Each end of a pool robot's scrubbing roller needs a piece that joins the tube to its bearing; at one end it also takes the drive gear. The same piece serves both ends.

Distances run outward from the tube's end face.

- Tube: PVC, 50 mm across. Its end is bored to 46 mm, narrowing by 0.5° a side over 26 mm, and has a notch 8 mm wide and 12 mm long.
- Fixed bearing holder: back face at 3 mm, with a 28 mm hole.
- Bushing: from 5.5 to 24 mm, bore 26.3 mm, narrowing outward by 0.6° a side.
- Gear: hexagon socket 12.25 mm across flats, from 26 to 34.5 mm. Its teeth are centred at 41.5 mm, and an ST4.2 screw on the axis holds it.
- In a jam: 2.1 N m, and 160 N sideways at the teeth.
- The tube must flood and drain.
- 120,000 a year.

The jam load settles the material. At the hexagon's root, 160 N on a 15.5 mm lever bends a section 11.9 mm across flats to about 14 MPa. The 2.5 mm end wall on which the hexagon stands is weaker. At its middle the lever is 16.75 mm and the moment 2,680 N mm; as a plate 20.6 mm across, clamped at its rim, it sees about 0.73 x 2,680 / (10.3 x 2.5²) = 30 MPa. PP-GF30 breaks at about 70 MPa, and water hardly weakens it, so it carries the jam with a margin of about two.

The plug follows the tube's taper and is 0.08 mm over size, so it presses in tight. The press isn't trusted with the torque: a lug 7.8 mm wide sits in the tube's notch and takes 2.1 N m / 0.023 m = 91 N. A flange 55 mm across and 2.5 mm thick stops at the tube's end and leaves 0.5 mm to the bearing holder.

The journal is 26 mm across where the bushing begins and narrows with it. Plug and journal are cored from the tube's side to walls of about 2.5 mm, with a central boss left for the 15 mm screw hole. Six 3.4 mm holes in the flange let water in and out.

The model, in build123d:

```python
"""Front adapter. z points outward along its axis, and the tube's end face lies at z = -31.5."""

import math
from build123d import *

WALL = 2.5
DRAFT = 0.6
CUT = Mode.SUBTRACT
BIG_PILOT = 3.3
BIG_BOSS = 8.4
SIDE_X = 164
TRACK_FROM = 3
GEAR_HEX = 12
GEAR_SEAT = -5.5
JOURNAL_D = 26
FRONT_BUSH_AT = -26
TUBE_D = 50
FRONT_BRUSH_L = 265
SOCKET_BORE, SOCKET_L, PLUG_PRESS, NOTCH_W, NOTCH_L = 46, 26, 0.08, 8, 12  # each end of the pipe is bored to a taper for its adapter
THRUST_D = 31.6


def tan(angle):
    return math.tan(math.radians(angle))


def polar(r, angle, about=(0, 0)):
    return about[0] + r * math.cos(math.radians(angle)), about[1] + r * math.sin(math.radians(angle))


def outline(corners, grow=0.0, z=0.0):
    """A closed outline through corners (x, y) or (x, y, radius), grown outward."""
    spots = [Vector(c[0], c[1], z) for c in corners]
    hand = math.copysign(1, sum(a.X * b.Y - a.Y * b.X for a, b in zip(spots, spots[1:] + spots[:1])))
    turns = []
    for k, p in enumerate(spots):
        u, v = (p - spots[k - 1]).normalized(), (spots[(k + 1) % len(spots)] - p).normalized()
        p = p + Vector(u.Y + v.Y, -u.X - v.X) * (hand * grow / (1 + u.dot(v)))
        if len(corners[k]) > 2 and corners[k][2]:
            r = max(corners[k][2] + grow * hand * math.copysign(1, u.cross(v).Z), 0.2)
            half = math.acos(u.dot(v)) / 2
            turns.append((p - u * r * math.tan(half), p + (v - u).normalized() * r * (1 / math.cos(half) - 1), p + v * r * math.tan(half)))
        else:
            turns.append((p,))
    edges = []
    for turn, after, a, b in zip(turns, turns[1:] + turns[:1], spots, spots[1:] + spots[:1]):
        assert (after[0] - turn[-1]).dot(b - a) > 0, f"no room for the radii between {a} and {b}"
        edges += [Edge.make_three_point_arc(*turn)] if len(turn) > 1 else []
        edges.append(Edge.make_line(turn[-1], after[0]))
    return Wire(edges)


def oblong(w, h, r=0, at=(0, 0)):
    return [(at[0] + sx * w / 2, at[1] + sy * h / 2, r) for sx, sy in ((-1, -1), (1, -1), (1, 1), (-1, 1))]


def prism(corners, z0, z1, draft=0.0, grow=0.0, on=Plane.XY):
    """An outline drawn at z0 and run to z1, narrowing by the draft."""
    if not draft:
        return Solid.extrude(on * Face(outline(corners, grow, z0)), on.z_dir * (z1 - z0))
    return Solid.make_loft([on * outline(corners, grow, z0), on * outline(corners, grow - abs(z1 - z0) * tan(draft), z1)], ruled=True)


def turned(profile, at=(0, 0), on=Plane.XY):
    """A profile (r, z) revolved about the plane's normal through at."""
    return Solid.revolve(on * Pos(*at) * Rot(90, 0, 0) * Face(outline(profile)), 360, Axis(on.from_local_coords((*at, 0)), on.z_dir))


def peg(d, z0, z1, at=(0, 0), draft=0.6, on=Plane.XY):
    """A boss or a core pin, d across at z0 and narrowing toward z1."""
    return turned([(0, z0), (d / 2, z0), (d / 2 - abs(z1 - z0) * tan(draft), z1), (0, z1)], at, on)


def pilot(d, mouth, floor, at=(0, 0), on=Plane.XY):
    """The cored hole for a thread-forming screw, d across half way down."""
    return peg(d + abs(floor - mouth) * tan(DRAFT), mouth, floor, at, DRAFT, on)


def hexagon(flats):
    return [polar(flats / math.sqrt(3), 60 * k) for k in range(6)]


brush_l = FRONT_BRUSH_L
bush_at = FRONT_BUSH_AT
shoulder = GEAR_SEAT
flats = GEAR_HEX - 0.1
end = TRACK_FROM
thrust = None

mouth, r = brush_l / 2 - SIDE_X, (SOCKET_BORE + PLUG_PRESS) / 2
journal, tip = JOURNAL_D + 2 * (bush_at - mouth) * tan(DRAFT), mouth - SOCKET_L + 1
with BuildPart() as plug:
    add(turned([(0, tip), (r - 0.9, tip), (r - (mouth - tip - 1.5) * tan(0.5), tip + 1.5), (r, mouth), (27.5, mouth), (27.5, mouth + WALL), (0, mouth + WALL)]))
    add([peg(journal, mouth, shoulder)] + ([peg(THRUST_D, mouth, thrust)] if thrust else []))
    add(prism(hexagon(flats), shoulder, end, DRAFT))
    add(prism(oblong(NOTCH_W - 0.2, 3, at=(0, TUBE_D / 2 - 1.9)), mouth, mouth - NOTCH_L + NOTCH_W / 2, DRAFT))  # lug in the tube's notch
    add([peg(2 * r - 2 * WALL, tip, mouth), peg(journal - 2 * WALL, mouth, shoulder - WALL)] + ([peg(THRUST_D - 2 * WALL, mouth, thrust - WALL)] if thrust else []), mode=CUT)
    add([peg(3.4, mouth - 1, mouth + WALL + 1, polar(18.2, a), 0) for a in range(0, 360, 60)], mode=CUT)  # let the tube flood and drain
    add(peg(BIG_BOSS, shoulder - WALL, min(end - 16, shoulder - WALL - 1)))
    add(pilot(BIG_PILOT, end, end - 15), mode=CUT)

result = plug.part
```
